A drone's motor sits on top of a carbon arm tube near its end, and a spray nozzle may hang below. One piece holds both.

Datum: the rotor's axis where it crosses the tube's axis; x along the tube, z up.
- Tube 50 mm outside, ending at x 53. Locating holes for M3 screws in its sides at x ±9, and a 24 mm hole underneath at x −3.
- Motor base: face at z 31, 38 mm spigot 1.5 mm long, M4 threads at (±12, ±36.5), screwed from below.
- Nozzle holder: face at z −41, M4 screws at (±22, ±8); an 8 mm hose and a 4 mm lead pass down between them.
- Loads: 330 N thrust, 14 N m about the rotor's axis.
- The rotor must stay upright, and the mount must come off a sound tube.
- Rain, spray, vibration. 12,000 a year.

The mount has to come off again, so it clamps the tube instead of being bonded. A 4 mm slit runs along its underside, and two M4 screws close it. Friction alone might let the rotor lean, so M3 screws at x ±9 enter the tube from both sides.

The shape is a ring with a deck above and a sole below, which suits die casting in A380 at 12,000 a year. The tube's bore, both flat faces, the holes and the slit are machined, and the rest is painted as cast. The ring is 106 mm long with a wall of about 3 mm.

The deck is a 92 mm disc, 4 mm thick at its screws and carried on four cross ribs. It is thin there so that short M4 screws reach the motor from below. A cored slot through the sole lets hose and lead drop out of the tube. Four small windows in the sides take out metal.

CAD program (build123d, mm):

```python
"""Motor mount."""

import math
from functools import cache
from build123d import *

PITCH = {3: 0.5, 4: 0.7, 5: 0.8, 6: 1, 8: 1.25}  # ISO metric coarse threads
CLEAR = {3: 3.4, 4: 4.5, 5: 5.5, 6: 6.6}
X, Y, Z = Vector(1, 0, 0), Vector(0, 1, 0), Vector(0, 0, 1)
CUT, KEEP = Mode.SUBTRACT, Mode.INTERSECT
BOTH = (1, -1)


def four(x, y):
    return [(a * x, b * y) for a in BOTH for b in BOTH]


def slope(length, angle):
    return length * math.tan(math.radians(angle))


ARM_L = 661
TUBE_L = 697
TUBE_START = 17
TUBE_SEAT = 50.1
TUBE_END = TUBE_START + TUBE_L - ARM_L
DRAFT, CORE_DRAFT, DEEP_DRAFT, STOCK, COVE = 1.5, 2.5, 1.3, 0.3, 0.8  # outside, in pockets, on long cores; machining stock; inside corners
MOUNT_R, MOUNT_TOP, MOUNT_DECK, CLAMP_W, KEEL_Z, MOUNT_SLIT, CLAMP_SCREWS = 28, 31, 46, 12.5, -41, 4, [(47.5, -34), (-42, -31)]
MOUNT_PEGS, HOSE_HOLE, MOUNT_EAR, MOUNT_RIBS, MOUNT_WINDOW, SOLE = (-9, 9), 18, 4, (-32, -5, 5, 32), (19.5, 28.5, -8, 21), (30.5, 18, 3.5)  # sole: half length, half width, thickness
BASE_SCREWS = four(12, 36.5)
HOLDER_SCREWS = four(22, 8)
PILOT_D = 38
PILOT_H = 1.5


def outline(corners, plane=Plane.XY):
    """A sketch through corners (x, y) or (x, y, radius)."""
    if sum(a[0] * b[1] - a[1] * b[0] for a, b in zip(corners, [*corners[1:], corners[0]])) < 0:
        corners = corners[::-1]
    with BuildSketch(plane) as sketch:
        with BuildLine():
            Polyline(*[c[:2] for c in corners], close=True)
        make_face()
        for x, y, radius in (c for c in corners if len(c) > 2 and c[2]):
            fillet(sketch.vertices().sort_by_distance((x, y, 0))[0], radius)
    return sketch.sketch


def prism(corners, start, end, plane=Plane.XY, mode=Mode.ADD, taper=0):
    """Extrudes an outline from start to end along the plane's normal."""
    face = outline(corners).face()
    solid = extrude(face if end > start else -face, amount=abs(end - start), taper=taper, mode=Mode.PRIVATE)
    add(plane.offset(start) * solid, mode=mode)


def tapered(corners, start, end, plane=Plane.XY, mode=Mode.ADD, angle=DRAFT):
    """Extrudes an outline from start to end, and drafts its sides."""
    with BuildPart() as lump:
        prism(corners, start, end)
        draft(lump.faces().sort_by(Axis.Z)[1:-1], Plane((0, 0, start), z_dir=Z * (end - start)), angle)
    add(plane * lump.part, mode=mode)


def drawn(corners, half, plane=Plane.XY, mode=Mode.ADD, angle=DRAFT):
    """Extrudes an outline both ways from a parting plane, with draft."""
    with BuildPart() as lump:
        tapered(corners, 0, half, angle=angle)
        mirror(about=Plane.XY)
    add(plane * lump.part, mode=mode)


def oblong(x0, x1, y0, y1, radius=0):
    return [(x0, y0, radius), (x1, y0, radius), (x1, y1, radius), (x0, y1, radius)]


def coves(part, where=lambda p: True):
    """Rounds the sharp inside corners of the piece being built."""
    faces = {}
    for face in part.faces():
        for edge in face.edges():
            faces.setdefault(edge, []).append(face)

    def inside(edge):
        at = edge @ 0.5
        a, b = (face.normal_at(at) for face in faces[edge])
        return where(at) and a.get_angle(b) > 25 and part.part.solid().is_inside(at + (a - b).normalized() * 0.05)

    fillet([edge for edge in faces if len(faces[edge]) == 2 and inside(edge)], COVE)


def brick(x0, x1, y0, y1, z0, z1, radius=0, mode=Mode.ADD):
    prism(oblong(x0, x1, y0, y1, radius), z0, z1, mode=mode)


def rod(d, at, way, length, mode=Mode.ADD):
    with Locations(Plane(at, z_dir=way)):
        Cylinder(d / 2, length, align=(Align.CENTER, Align.CENTER, Align.MIN), mode=mode)


def hole(d, at, way, depth):
    rod(d, at, way, depth, CUT)


def tapped(d, at, way, depth):
    """A blind thread, drilled three pitches deeper."""
    hole(d, at, way, depth)
    hole(d - PITCH[d], at, way, depth + 3 * PITCH[d])


def spun(profile, at=Location(), mode=Mode.ADD):
    """Revolves a profile of (radius, z) about z."""
    plane = Plane(at * Plane.XZ.location)
    revolve(outline(profile, plane), Axis(plane.origin, plane.y_dir), mode=mode)


def tube_core(mouth, end):
    """Cores a tube's seat along x, and leaves stock for boring."""
    r, out = TUBE_SEAT / 2 - STOCK, mouth + math.copysign(40, mouth - end)
    with BuildPart() as core:
        spun([(0, out), (r + slope(40, DEEP_DRAFT), out), (r - slope(abs(mouth - end), DEEP_DRAFT), end), (0, end)], Rot(0, 90, 0))
    return core.part


def hose_core():
    with BuildPart() as core:
        tapered(oblong(-19.5, 19.5, -HOSE_HOLE / 2 - 2, HOSE_HOLE / 2 + 2, 5), KEEL_Z - 30, -18, angle=2)
    return core.part


@cache
def mount_casting():
    r, (length, width, thick), plan, (near, far, low, high) = MOUNT_R, SOLE, Plane.XZ, MOUNT_WINDOW
    under, top, sole = MOUNT_TOP - MOUNT_EAR - 0.9, MOUNT_TOP + STOCK + slope(MOUNT_DECK, 0.8), KEEL_Z - STOCK - slope(width, 1)
    with BuildPart() as deck:
        for x in MOUNT_RIBS:
            drawn(oblong(x - 1.9, x + 1.9, 8, under + 2), MOUNT_DECK, plan, angle=1)
        spun([(0, 14), (r - 4, 14), (MOUNT_DECK - 2, under + 1), (0, under + 1)], mode=KEEP)
        drawn(oblong(-50, 50, under, top), MOUNT_DECK + 1, plan, angle=0.8)
        rod(2 * MOUNT_DECK, (0, 0, 0), Z, 40, KEEP)
    with BuildPart() as mount:
        rod(2 * r, (-TUBE_END, 0, 0), X, 2 * TUBE_END)
        for s in BOTH:
            for end in BOTH:
                tapered(oblong(end * near, end * far, low, high, 3), s * (r + 1), s * 12, plan, CUT, CORE_DRAFT)
        add(deck.part)
        drawn(oblong(4.5 - length, length - 4.5, KEEL_Z + 1, -18), HOSE_HOLE / 2 + 4, plan)
        drawn(oblong(-length, length, sole, KEEL_Z + thick), width, plan, angle=1)
        for x, z in CLAMP_SCREWS:
            drawn([(x - 4.1, -20), (x - 4.1, z - 4.6, 3), (x + 4.1, z - 4.6, 3), (x + 4.1, -20)], CLAMP_W, plan)
        for x, y in four(14.5, width):
            tapered(oblong(x - 4, x + 4, KEEL_Z - 5, KEEL_Z + 8), y, y - math.copysign(3, y), plan, CUT, 20)
        for core in (tube_core(TUBE_END, 0), tube_core(-TUBE_END, 0), hose_core()):
            add(core, mode=CUT)
        coves(mount, lambda p: p.Z > -30 and math.hypot(p.Y, p.Z) > r - 0.1)
    return mount.part


with BuildPart() as mount:
    add(mount_casting())
    brick(-60, 60, -60, 60, KEEL_Z, MOUNT_TOP, mode=KEEP)
    hole(TUBE_SEAT, (-TUBE_END, 0, 0), X, 2 * TUBE_END)
    for x, z in CLAMP_SCREWS:
        hole(CLEAR[4], (x, 0, z), Y, CLAMP_W)
        hole(4, (x, 0, z), -Y, CLAMP_W)
    brick(-60, 60, -MOUNT_SLIT / 2, MOUNT_SLIT / 2, -50, 0, mode=CUT)
    hole(PILOT_D, (0, 0, MOUNT_TOP), -Z, PILOT_H + 0.5)
    for x in MOUNT_PEGS:
        hole(3, (x, -30, 0), Y, 60)
    for x, y in BASE_SCREWS:
        hole(CLEAR[4], (x, y, MOUNT_TOP), -Z, MOUNT_EAR)
        hole(8, (x, y, MOUNT_TOP - MOUNT_EAR), -Z, 5)
    for x, y in HOLDER_SCREWS:
        tapped(4, (x, y, KEEL_Z), Z, 9.5)

result = mount.part
```
